- Holds one corner of a wafer cassette's top flange while the rotor turns it over, and stops the cassette's end. One stands at the left corner and one at the right, in mirrored positions.
- Datum: the rod's axis at the floor of its seat. The seat is 12.1 mm wide and 4 mm deep in a steel plate.
- The flange fills the quadrant beyond x = 0.6 and y = 0.5 mm. Its end must rest at 16 mm height, and it reaches 159 mm. Its moulded edges are about R1.5.
- A steel ring surrounds the rod from 149 to 154 mm, in a 12.2 mm notch. Both ends are to be held rigidly.
- The flange may arrive 3 mm off line either way.
- At 2,600 rpm the cassette adds 63 N; the rod stands 80 mm from the spin axis.
- Height available: 183 mm. Wet, traces of acid, up to 80 °C.
- Quantity: 400 a year.

The flange needs two guiding faces and a stop, and one square rebate gives all three. It is milled into 12 mm bright bar of 316L, which resists the acid traces and welds to plate and ring.

The rebate's corner lies on the bar's axis, so both faces are alike. Turned by 90°, the same piece serves the other side, and one pattern covers all 400.

The rebate starts 16 mm up. Below it the bar stays fully round, through the weld and the worst bending at the foot: 12 mm above the plate the moment has fallen to about 54%. The corners are R1 and R1.5, no larger than the flange's edges, so the flange lands on the flat.

Over the last 7 mm the rebate flares at 30°, which opens it by 4.0 mm both ways for a flange 3 mm off line. The bar is 165.5 mm long, so its tip stands 6.5 mm past the cassette.

CAD program (FreeCAD, mm):

```python
"""Ledge rod. The rebate, toward +x and +y, takes the corner of the cassette's top flange."""

import math

import FreeCAD as App
import Part
from FreeCAD import Vector

EDGE = 0.4  # chamfer on the rod's ends
SEAT_DEPTH = 4
RING_T = 5
ROOM = 145  # from plate to ring; all 25 wafers lie between them
ROD_D = 12  # solid, so that they trap no water
TIP = 11.5  # above the ring
ROD_L = SEAT_DEPTH + ROOM + RING_T + TIP
LEAD_ANGLE = 30  # of the flare, from the axis
FLARE_H = 7
REBATE_R = 1
STOP_H = 12  # the rebate's flat end stops the cassette, above the foot's weld and its worst bending
RUNOUT_R = 1.5  # no larger than the moulded edges of the flange, which so lands on the flat


def bar(length):
    rod = Part.makeCylinder(ROD_D / 2, length)
    return rod.makeChamfer(EDGE, [e for e in rod.Edges if isinstance(e.Curve, Part.Circle)])


def flare_profile(spread, z):
    """Outline of the rebate at height z, its two walls moved outward by spread."""
    points = [
        Vector(REBATE_R, -spread, z),
        Vector(ROD_D, -spread, z),
        Vector(ROD_D, ROD_D, z),
        Vector(-spread, ROD_D, z),
        Vector(-spread, REBATE_R, z),
    ]
    middle = REBATE_R - (REBATE_R + spread) / math.sqrt(2)
    corner = Part.Arc(points[-1], Vector(middle, middle, z), points[0]).toShape()
    return Part.Wire(Part.makePolygon(points).Edges + [corner])


rebate = Part.makeBox(ROD_D, ROD_D, ROD_L)
runout = [e for e in rebate.Edges if e.CenterOfMass.x < 0.01 and e.CenterOfMass.z < 0.01]
rebate = rebate.makeFillet(RUNOUT_R, runout)
rebate = rebate.makeFillet(REBATE_R, [e for e in rebate.Edges if e.CenterOfMass.y < 0.01])

flare = Part.makeLoft(
    [
        flare_profile(0, ROD_L - FLARE_H),
        flare_profile(FLARE_H * math.tan(math.radians(LEAD_ANGLE)), ROD_L),
    ],
    True,  # solid
    True,  # ruled
)

rod = bar(ROD_L)
rod = rod.cut(rebate.translated(Vector(0, 0, SEAT_DEPTH + STOP_H)))
rod = rod.cut(flare)

result = rod
Part.show(result)
```
